Three of these set the air gap of a small spring-applied brake and stop its armature from turning.

Take the magnet's pole face as z = 0. An M4 screw runs through each spacer at radius 47 and clamps a fixed plate to the magnet body. Between pole face and plate lie, in order, an air gap of 0.15 mm (0.1 to 0.2 allowed), a 4.8 mm armature that slides along the spacers, and a lined disc of 4.8 mm. The disc turns and reaches radius 42; the armature ends at radius 52. The armature's slots will be milled 0.08 mm wider than your spacer.

The armature passes on 5.9 N m of brake torque; assume that one spacer may take it all. Dry, with some lining dust, at up to 120 °C. We need 18,000 a year.

Length is what this part is for: 0.15 + 4.8 + 4.8 = 9.75 mm. The whole gap tolerance is ±0.05 mm and is shared with two other pieces, so the end faces are ground to within 0.015 mm.

Between the disc's rim and the armature's edge there is 10 mm. An outside diameter of 8 mm leaves 1 mm to the turning disc. It is ground as well, since it decides how far the armature can rock in its slots.

The 4.5 mm hole clears the M4 screw and leaves a wall of 1.75 mm. The full torque on one spacer is 5.9 N m/47 mm = 126 N, which is little for a steel tube of this size.

A plain tube of this size presses well from steel powder, hole included, and 18,000 a year pays for the tool.

CAD program (build123d, mm):

```python
"""Brake spacer."""

from build123d import *

AIR_GAP = 0.15
ARMATURE_T = 4.8
LINED_T = 4.8
SPACER_D = 8
SPACER_L = AIR_GAP + ARMATURE_T + LINED_T
CLEAR = {2.5: 2.7, 3: 3.4, 4: 4.5, 5: 5.5}
UP = (Align.CENTER, Align.CENTER, Align.MIN)
inside = CLEAR[4]
outside = SPACER_D
t = SPACER_L
edge = 0

with BuildPart() as ring:
    Cylinder(outside / 2, t, align=UP)
    Hole(inside / 2)
    if edge:
        chamfer(ring.edges().filter_by(GeomType.CIRCLE), edge)

result = ring.part
```
